Under the tip of a drone's arm, this lower clamp half grips a 50 mm carbon tube against an upper half that carries the rotor motor, and also hangs the spray nozzle. From the crossing of rotor and tube axes, with x outward, the upper half is tapped M4 at x = 0 and -123, y = ±33 mm, covers x = -140 to 40 mm and stops 0.5 mm above the tube's axis; the nozzle's stalk has a 54 mm flange, 46 mm below the tube's axis, with M3 screws at x and y of ±16.5 mm; an 8 mm check valve at x = -4.2 mm and a lead with a 7.5 mm plug at x = 5 mm must pass up from it to a 28 mm hole in the tube. The rotor lifts with up to 320 N, which this piece passes to the tube; expect constant wetting with spray chemicals and a need for 4,000 a year.

The upper half's screws pull this piece up against the tube with the rotor's 320 N, about 160 N for each of the two screws beside the rotor. That is light work for a die-cast A380 shell with a 3.5 mm wall, and 4,000 a year justify the die. It is drilled and tapped in a jig, then powder-coated against the spray.

The clamp lugs are 8.5 mm thick with 4.5 mm holes, so that screw heads bear underneath where a key reaches them. The joint face stops 0.5 mm short of the tube's axis, which leaves 1 mm between the halves for tightening.

Below the rotor a round hollow foot reaches down to 46 mm under the axis. Its room, about 34 mm wide under the tube, lets hose and lead bend from the tube into their holes. The valve is pushed into the 3 mm floor, and the lead passes a second 8 mm hole there. Four bosses on the foot's outside take the stalk's M3 screws, with 14.5 mm of thread each. Foot and bosses taper 1.5° for the die.

CAD program (build123d, mm):

```python
"""Nozzle saddle."""

import functools
import math
from collections import namedtuple
from build123d import *

TUBE_D = 50
SADDLE_D = 57
SADDLE_X = (-140, 40)
SADDLE_GAP = 0.5
BAND_X = -123
BAND_L = 32
LUGS = [(x, y) for x in (0, BAND_X) for y in (33, -33)]
LUG_D = 10
LUG_DOWN = 9
FOOT_D, FOOT_Z, FOOT_ROOM, FOOT_FLOOR = 43, -46, 34, 3
STALK_SCREWS = [(x, y) for x in (16.5, -16.5) for y in (16.5, -16.5)]
VALVE_X, VALVE_D, LEAD_X, LEAD_D = -4.2, 8, 5, 8  # the hose and the lead's plug pass these holes
COCK_THREAD, COCK_PITCH = 13.16, 1.337  # G1/4
PITCH = {3: 0.5, 4: 0.7, 5: 0.8, 6: 1, 8: 1.25, COCK_THREAD: COCK_PITCH}
UP, DOWN = (Align.CENTER, Align.CENTER, Align.MIN), (Align.CENTER, Align.CENTER, Align.MAX)
X = Vector(1, 0, 0)
Z = Vector(0, 0, 1)
once = functools.cache
Hole = namedtuple("Hole", "at along d depth thread sink fit flat", defaults=(0, 0, False, False))


def tan(degrees):
    return math.tan(math.radians(degrees))


def facing(at, way):
    """The place at a point whose z axis points that way."""
    return Plane(origin=at, z_dir=way).location


def shape(points, radius=0, plane=Plane.XY):
    """A sketch through these corners, rounded by the radius."""
    area = sum(a[0] * b[1] - a[1] * b[0] for a, b in zip(points, [*points[1:], points[0]]))
    with BuildSketch(plane) as sketch:
        Polygon(*(points if area > 0 else points[::-1]), align=None)
        if radius:
            fillet(sketch.vertices(), radius)
    return sketch.sketch


def oblong(length, width, radius, at=(0, 0), plane=Plane.XY):
    with BuildSketch(plane) as sketch:
        with Locations(at):
            RectangleRounded(length, width, radius) if radius else Rectangle(length, width)
    return sketch.sketch


def spin(points, mode=Mode.ADD, at=Location()):
    """Feature: the profile of (radius, height) points, turned about z."""
    add(at * Solid.revolve(shape(points, plane=Plane.XZ).face(), 360, Axis.Z), mode=mode)


def peg(places, d, height, draft=0, mode=Mode.ADD):
    """Feature: round bosses or pockets that narrow by the draft; a negative height points down."""
    with Locations(*places):
        align, tip = (UP if height > 0 else DOWN), d / 2 - abs(height) * tan(draft)
        if draft:
            Cone(*((d / 2, tip) if height > 0 else (tip, d / 2)), abs(height), align=align, mode=mode)
        else:
            Cylinder(d / 2, abs(height), align=align, mode=mode)


def drill(holes):
    """Feature: drilled, tapped and countersunk holes."""
    tools = []
    for hole in holes:
        r, core = hole.d / 2, (hole.d - PITCH[hole.d]) / 2 if hole.thread else hole.d / 2
        mouth = [(hole.sink / 2 + 1, -1), (r, hole.sink / 2 - r)] if hole.sink else [(r, -1 if hole.thread else 0)]
        step = [(r, hole.thread), (core, hole.thread)] if 0 < hole.thread < hole.depth else []
        profile = [(0, mouth[0][1]), *mouth, *step, (core if step else r, hole.depth), (0, hole.depth)]
        tools.append(facing(hole.at, hole.along) * Solid.revolve(shape(profile, plane=Plane.XZ).face(), 360, Axis.Z))
    add(tools, mode=Mode.SUBTRACT)


def half_shell(lug):
    """Feature: half of the clamp on the tube's end, above its joint face, with screw lugs."""
    face = Plane.XY.offset(SADDLE_GAP)
    peg([facing((SADDLE_X[0], 0, 0), X)], SADDLE_D, SADDLE_X[1] - SADDLE_X[0])
    extrude(oblong(SADDLE_X[1] - SADDLE_X[0], 2 * SADDLE_D, 0, (sum(SADDLE_X) / 2, 0), face), SADDLE_D, taper=1.5, mode=Mode.INTERSECT)
    for x, y in LUGS:
        extrude(oblong(LUG_D, LUG_D + 8, LUG_D / 2 - 0.1, (x, y - math.copysign(4, y)), face), lug - SADDLE_GAP, taper=1.5)


def tube_seat():
    peg([facing((SADDLE_X[0] - 1, 0, 0), X)], TUBE_D, SADDLE_X[1] - SADDLE_X[0] + 2, mode=Mode.SUBTRACT)


@once
def nozzle_saddle_blank():
    """Built with its foot upward."""
    with BuildPart() as saddle:
        half_shell(LUG_DOWN)
        spin([(0, 0), (SADDLE_D / 2 + 1.5, 0), (SADDLE_D / 2 + 1.5, BAND_L - 2), (0, BAND_L - 2)], at=facing((BAND_X + 1 - BAND_L / 2, 0, 0), X))
        split(bisect_by=Plane.XY.offset(SADDLE_GAP))
        peg([(0, 0, SADDLE_GAP)], FOOT_D + 1.5, -FOOT_Z - SADDLE_GAP, 1.5)
        peg([(*p, SADDLE_GAP) for p in STALK_SCREWS], 9.4, -FOOT_Z - SADDLE_GAP, 1.5)
        tube_seat()
        peg([(0, 0, 0)], FOOT_ROOM + 2, -FOOT_Z - FOOT_FLOOR, 2, Mode.SUBTRACT)
    return saddle.part


NOZZLE_SADDLE_HOLES = [*[Hole((x, y, LUG_DOWN), -Z, 4.5, LUG_DOWN) for x, y in LUGS], *[Hole((x, y, -FOOT_Z), -Z, 3, 16.5, 14.5) for x, y in STALK_SCREWS],
                       Hole((VALVE_X, 0, -FOOT_Z), -Z, VALVE_D, FOOT_FLOOR + 1), Hole((LEAD_X, 0, -FOOT_Z), -Z, LEAD_D, FOOT_FLOOR + 1)]
blank = nozzle_saddle_blank()
holes = NOZZLE_SADDLE_HOLES

with BuildPart() as part:
    add(blank)
    drill(holes)

result = part.part
```
